Design the plug that joins an air hose to a pump box. Patients connect and free it with one hand, without tools, and it must not work loose.

Measure from the outer face of the box wall, inward. The wall is 2 thick and leans 2°. Its opening is 7.4 round, with an upright, round-ended slot 10.2 x 3.6 and a level notch 10.2 x 1.2 across it. Behind the wall is a chamber 10.2 across, to a depth of 4.5, with stops that allow a quarter turn. A bore of 6.9 follows, from 5.3 to 10.5.

Two stock rings go with the plug: an O-ring 4.5 x 1.5 as the seal, and a rubber ring 6.5 x 2 to lie against the wall. The hose is 4 x 7.5. Pressure runs from -55 to +120 kPa, which pushes the plug out with 4.5 N. Indoor use; 30,000 a year.

The slot, chamber and notch call for a bayonet. Two lugs, 9.6 across and 3 wide, pass the slot and turn behind the wall. If their ends only followed a 9.6 circle, their corners would foul the slot's round ends by 0.16; so the end of each lug is rounded to a radius of 1.5, which leaves 0.3 all round. A ridge on each, 0.2 high and 1 wide, drops into the notch. The rubber ring sits in a 1.75 gap under the grip; squeezed by 12%, it pulls the ridges home.

Acetal slides well on the wall as the ridges ride over it. The plug is injection-moulded and parted along its axis, which frees lugs, groove and grip rings without slides; only the bore's two core pins need them, one at each end. The price is a parting line across the O-ring groove, where flash would leak. The mould must keep flash and step there under 0.05.

The spigot is 6.7 in the 6.9 bore. Its groove goes down to 4.5, so the 1.5 cord has 1.2 of room: 20% squeeze. The O-ring lies 7.15 behind the wall's face, well inside the bore. Four rings of 10.5 make the grip and cover the slot. The hose barb is 4.8, with a 5.3 ridge. An end of 4.8 would be 0.8 wider than the hose's bore, and the hose would have nothing to start on; so the barb tapers from the ridge to 3.8 at its end. The air bore tapers from 2.2 at each end to 1.9, where two core pins meet.

CAD program (build123d, mm):

```python
"""Hose plug. Z runs outward along its axis from the inner end of the grip, which lies 1.75 outside the wall's outer face.
The lugs are drawn turned home, level along X."""

import math
from build123d import *

WALL = 2
TUB_DRAFT = 2
HOSE_BARB = (4.8, 5.3, 7, 2.2)
BARB_TIP = 3.8  # enters the hose's bore of 4
SPIGOT_D = 6.7
SPIGOT_L = 11.5
O_RING, GROOVE_W, GROOVE_AT = (4.5, 1.5), 2, 8.9  # squeezed 20%
BAYONET = (9.6, 3)
BAYONET_T = 1.8
DETENT = (1, 0.2)
GRIP_GAP = 1.75
GRIP_D, GRIP_CORE, GRIP_RING, GRIP_PITCH, GRIP_RINGS = 10.5, 7.4, 1.6, 2.8, 4
GRIP_L = GRIP_PITCH * (GRIP_RINGS - 1) + GRIP_RING


def tan(a):
    return math.tan(math.radians(a))


def turned(profile):
    """A solid about Z through (radius, z), closed along the axis."""
    with BuildPart() as part:
        with BuildSketch(Plane.XZ) as section:
            Polygon(*profile, (0, profile[-1][1]), (0, profile[0][1]), align=None)
        revolve(section.sketch, axis=Axis.Z)
    return part.part


def rod(d, z0, z1):
    return turned([(d / 2, z0), (d / 2, z1)])


def barb(sizes, root=1):
    """A hose barb along Z that stands on z = 0 and reaches root into what carries it."""
    shank, ridge, length, _ = sizes
    return turned([(shank / 2, -root), (shank / 2, length / 2), (ridge / 2, length / 2), (ridge / 2, length / 2 + 0.4), (BARB_TIP / 2, length)])


def plug_bore(past=1):
    """Two tapered halves of the hose plug's bore, which meet under the grip."""
    r = HOSE_BARB[3] / 2
    return [turned([(r - 0.15, GRIP_L / 2), (r, end), (r, end + math.copysign(past, end))]) for end in (-SPIGOT_L, GRIP_L + HOSE_BARB[2])]


r, root = SPIGOT_D / 2, O_RING[0] / 2
groove = [(r, -GROOVE_AT - GROOVE_W / 2), (root, -GROOVE_AT - GROOVE_W / 2), (root, -GROOVE_AT + GROOVE_W / 2), (r, -GROOVE_AT + GROOVE_W / 2)]
core = turned([(r - 0.4, -SPIGOT_L), (r, -SPIGOT_L + 0.6), *groove, (r, 0), (GRIP_CORE / 2, 0), (GRIP_CORE / 2, GRIP_L)])
ring, nipple, bore = rod(GRIP_D, 0, GRIP_RING), barb(HOSE_BARB), plug_bore()
face = -GRIP_GAP - WALL - BAYONET[1] / 2 * tan(TUB_DRAFT)
half = [(0.15, face + DETENT[1]), (DETENT[0] / 2, face), (BAYONET[1] / 2 - 0.4, face), (BAYONET[1] / 2, face - 0.3), (BAYONET[1] / 2, face - BAYONET_T)]
with BuildPart() as part:
    with BuildSketch(Plane.YZ.offset(-BAYONET[0] / 2)):
        Polygon(*half, *[(-y, z) for y, z in half[::-1]], align=None)
    extrude(amount=BAYONET[0])
    with BuildSketch():  # the lugs' ends are round, like the slot's
        SlotOverall(*[size - 0.01 for size in BAYONET])
    extrude(amount=-SPIGOT_L, mode=Mode.INTERSECT)
    add(core)
    with Locations(*[(0, 0, k * GRIP_PITCH) for k in range(GRIP_RINGS)]):
        add(ring)
    with Locations((0, 0, GRIP_L)):
        add(nipple)
    add(bore, mode=Mode.SUBTRACT)

result = part.part
```
